At the end of each arm of a spraying drone a motor has to be held on a round carbon tube, 45 mm outside. One mount must fit all four arms, 12,000 a year.

Datum: where the motor's axis (z, up) crosses the tube's axis (x, outward). The tube ends at x = 52. The motor's base is 104 mm across, sits at z = 42 and has M5 threads at x = ±22, y = ±31. Under its middle a washer, 22 mm across, and a screw's head turn with the shaft; they reach down to z = 34. Three 6 mm leads rise into it near x = 37; they come from a plug 26 mm wide and 10 mm high that reaches in as far as x = -36, at z = 34.5. The speed controller ends at x = -47. Between it and the mount stands the plug's flange, 36 mm wide, 14 mm high and 2.8 mm thick, which the mount's end must keep from working out. A 16 mm hole in the tube's underside at x = 35 must stay open. A lamp in the tube's end is held by M3 screws from both sides at x = 48.

On two arms a nozzle hangs from M4 bolts along y at x = ±8, z = -30, with its ears 14 mm apart. The top of its hanger, 72 mm across, lies at z = -37.

Peak thrust is 373 N upward, with 18 N·m about z. The tube must not be drilled for the mount's sake.

The mount has to grip a thin carbon tube without drilling it, so it is a split sleeve, 96 mm long, that spreads the clamping. Sleeve, deck and lugs in one piece mean a die casting, in A380.

The sleeve is 52 mm outside and is bored to 45.1 mm after casting. A 2 mm slit runs along its underside between two jaws, which M4 bolts draw together at x = -36, -8, 8 and 19.5. The middle two also carry the nozzle, and across them the jaws are 14 mm wide to fit its ears. The jaws stop at x = 25, short of the tube's 16 mm hole.

Above, walls rise to z = 42 round a pocket, through which the motor's leads run, on both sides of the turning screw; its inboard end is cut open for the plug. That cut is 15.5 mm deep and so goes down to the pocket's floor, at z = 26.5. For the plug alone 13 mm would do, but then about 9 mL of rain or wash water would stay in the pocket, 2.5 mm deep. The cut is 28 mm wide at the top, so the plug's flange still meets the mount's end over 4 mm on each side. The motor screws pass up through 12 mm lugs outside the walls, where a key reaches them from below. Windows in the sleeve save mass. M3 threads at x = 48 hold the lamp.

CAD program (build123d, mm):

```python
"""Motor mount."""

import math
from collections import namedtuple
from functools import cache
from build123d import *

TUBE_D = 45
MOUNT_IN, MOUNT_OUT, MOUNT_D, MOUNT_TOP = -44, 52, 52, 42
MOUNT_WINDOWS, WINDOW_Z = ((-17, 20), (19, 22)), (-17, 16)  # middle and length along x; lower and upper edge
JAW_END, JAW_W, JAW_Z, JAW_FOOT, SLIT = 25, 14, -30, -35.5, 2
JAW_BOLTS, HANGER_BOLTS = (-36, 19.5), (-8, 8)
MOTOR_SCREW, MOUNT_LUG = (22, 31), 12
OUTLET_X = 35
OUTLET_D = 16
LAMP_SCREW_X = 48
PHASE_PLUG = (26, 10)
PITCH = {3: 0.5, 4: 0.7, 5: 0.8, 6: 1, 8: 1.25, 10: 1.5}
CUT = Mode.SUBTRACT
Bore = namedtuple("Bore", "at way d depth thread thread_depth", defaults=(0, 0))


def sin(degrees):
    return math.sin(math.radians(degrees))


def cos(degrees):
    return math.cos(math.radians(degrees))


def tan(degrees):
    return math.tan(math.radians(degrees))


def four(x, y):
    return [(x, y), (-x, y), (-x, -y), (x, -y)]


def rect(x0, x1, y0, y1, r=0):
    return [(x0, y0, r), (x1, y0, r), (x1, y1, r), (x0, y1, r)]


def rounded_corner(before, corner, after, r):
    """Start, middle and end of the arc that rounds a corner."""
    a, b = (before - corner).normalized(), (after - corner).normalized()
    half = a.get_angle(b) / 2
    return corner + a * (r / tan(half)), corner + (a + b).normalized() * (r / sin(half) - r), corner + b * (r / tan(half))


def outline(corners, plane=Plane.XY):
    """A face through corners (x, y) or (x, y, radius)."""
    points, edges = [Vector(*c[:2]) for c in corners], []
    arcs = [rounded_corner(points[k - 1], p, points[(k + 1) % len(points)], c[2]) if c[2:] and c[2] else (p,)
            for k, (p, c) in enumerate(zip(points, corners))]
    for arc, following in zip(arcs, arcs[1:] + arcs[:1]):
        if len(arc) == 3:
            edges.append(Edge.make_three_point_arc(*arc))
        if (following[0] - arc[-1]).length > 1e-6:
            edges.append(Edge.make_line(arc[-1], following[0]))
    return plane * Face(Wire(edges))


def inset(corners, by):
    """The same outline, so much further in all round."""
    points, result = [Vector(*c[:2]) for c in corners], []
    turn = math.copysign(1, sum(points[k - 1].cross(p).Z for k, p in enumerate(points)))
    for k, (p, c) in enumerate(zip(points, corners)):
        a, b = (p - points[k - 1]).normalized(), (points[(k + 1) % len(points)] - p).normalized()
        moved = p + Vector(0, 0, turn).cross(a + b) * (by / (1 + a.dot(b)))
        r = c[2] if c[2:] else 0
        result.append((moved.X, moved.Y, r and max(r - by * turn * math.copysign(1, a.cross(b).Z), 0.3)))
    return result


def prism(corners, plane, height, draft=0, mode=Mode.ADD):
    """Extrudes an outline; with draft it narrows as it leaves the plane, with negative draft it widens."""
    if draft:
        return loft([outline(corners, plane), outline(inset(corners, abs(height) * tan(draft)), plane.offset(height))], ruled=True, mode=mode)
    return extrude(outline(corners, plane), abs(height), dir=plane.z_dir * math.copysign(1, height), mode=mode)


def on(at, way=(0, 0, 1), across=None):
    """The place at a point whose z points that way."""
    return Location(Plane(at, x_dir=across, z_dir=way))


def peg(at, way, d, length, draft=0, mode=Mode.ADD):
    """A round boss, pin or hole."""
    plane = Plane(at, z_dir=way)
    add(Solid.make_cone(d / 2, d / 2 - length * tan(draft), length, plane) if draft else Solid.make_cylinder(d / 2, length, plane), mode=mode)


def brick(x0, x1, y0, y1, z0, z1, r=0, mode=Mode.ADD):
    return prism(rect(x0, x1, y0, y1, r), level(z0), z1 - z0, mode=mode)


def level(z):
    return Plane.XY.offset(z)


def along(x):
    """The plane at x on which a sketch reads (y, z)."""
    return Plane.YZ.offset(x)


def tapped(at, way, size, depth, through=False):
    pitch = PITCH[size]
    return Bore(at, way, round(size - pitch + 0.001, 1), depth + (2 if through else 0) * pitch + 3 * pitch, size, depth + (2 * pitch if through else 0))


def drill(bores):
    """Drilled holes with their points; threads at the major diameter."""
    for b in bores:
        r = b.d / 2
        mouth = [(b.thread / 2, -1), (b.thread / 2, b.thread_depth), (r, b.thread_depth)] if b.thread else [(r, -1)]
        tool = Solid.revolve(outline([(0, -1), *mouth, (r, b.depth), (0, b.depth + r / tan(59))], Plane.XZ), 360, Axis.Z)
        add(on(b.at, b.way) * tool, mode=CUT)


MOUNT_BORE, MOUNT_CORE = TUBE_D + 0.1, TUBE_D - 0.5
MOUNT_BORES = [Bore((x, y, MOUNT_TOP - MOUNT_LUG), (0, 0, 1), 5.5, MOUNT_LUG + 1) for x, y in four(*MOTOR_SCREW)] + [
    Bore((OUTLET_X, 0, -MOUNT_D / 2), (0, 0, 1), OUTLET_D, 9), *(tapped((LAMP_SCREW_X, way * MOUNT_D / 2, 0), (0, -way, 0), 3, 3.5, True) for way in (1, -1))]
MOUNT_POCKET = rect(MOUNT_IN + 4, MOUNT_OUT - 4, 3.5 - MOUNT_D / 2, MOUNT_D / 2 - 3.5, 5)


@cache
def motor_mount_casting():
    """A windowed sleeve with clamping jaws below and the motor's deck above."""
    r, length = MOUNT_D / 2, MOUNT_OUT - MOUNT_IN
    with BuildPart() as mount:
        prism([(0, 17), (18, 17), (r, 23), (r, MOUNT_TOP), (0, MOUNT_TOP)], along(MOUNT_IN), length)
        prism([(MOUNT_IN + 1, -20), (MOUNT_IN + 1, JAW_FOOT, 4), (JAW_END, JAW_FOOT, 4), (JAW_END, -20)], Plane.XZ, -3.5, 1)
        for x in JAW_BOLTS + HANGER_BOLTS:
            prism([(x - 4.8, -20), (x - 4.8, JAW_FOOT + 0.7, 4.5), (x + 4.8, JAW_FOOT + 0.7, 4.5), (x + 4.8, -20)], Plane.XZ, -JAW_W / 2, 2)
        for x in (-MOTOR_SCREW[0], MOTOR_SCREW[0]):
            y = MOTOR_SCREW[1] + 6.5
            with BuildPart():
                prism([(x - 7.5, r - 1), (x + 7.5, r - 1), (x + 6.5, y, 6), (x - 6.5, y, 6)], level(MOUNT_TOP), -MOUNT_LUG - 1)
                split(bisect_by=Plane((x, r + 1, MOUNT_TOP - MOUNT_LUG), z_dir=(0, -sin(0.55), cos(0.55))))
        mirror(about=Plane.XZ)
        peg((MOUNT_IN, 0, 0), (1, 0, 0), MOUNT_D, length)
        for x, way in ((MOUNT_IN, 1), (MOUNT_OUT, -1)):
            peg((x, 0, 0), (way, 0, 0), MOUNT_CORE, length / 2, 0.6, CUT)
        for x, long in MOUNT_WINDOWS:
            for way in (1, -1):
                prism(rect(x - long / 2, x + long / 2, *WINDOW_Z, 4), Plane.XZ, way * (r + 1), -1.5, CUT)
        prism(MOUNT_POCKET, level(MOUNT_TOP), r + 0.5 - MOUNT_TOP, 2.5, CUT)
        for x, y in four(*MOTOR_SCREW):
            peg((x, y, MOUNT_TOP), (0, 0, -1), 4.9, MOUNT_LUG - 1.5, 1.5, CUT)
        prism(rect(MOUNT_IN - 1, MOUNT_IN + 6, -PHASE_PLUG[0] / 2 - 1, PHASE_PLUG[0] / 2 + 1), level(MOUNT_TOP), r + 0.5 - MOUNT_TOP, 3, CUT)  # for the phase plug; down to the pocket's floor, to drain it
        for x in JAW_BOLTS + HANGER_BOLTS:
            for way in (1, -1):
                peg((x, 0, JAW_Z), (0, way, 0), 4.4, r + 1, -1.2, CUT)
    return mount.part


with BuildPart() as mount:
    add(motor_mount_casting())
    peg((MOUNT_IN, 0, 0), (1, 0, 0), MOUNT_BORE, MOUNT_OUT - MOUNT_IN, mode=CUT)
    brick(MOUNT_IN, MOUNT_OUT, -SLIT / 2, SLIT / 2, JAW_FOOT - 1, -20, mode=CUT)
    drill(MOUNT_BORES)

result = mount.part
```
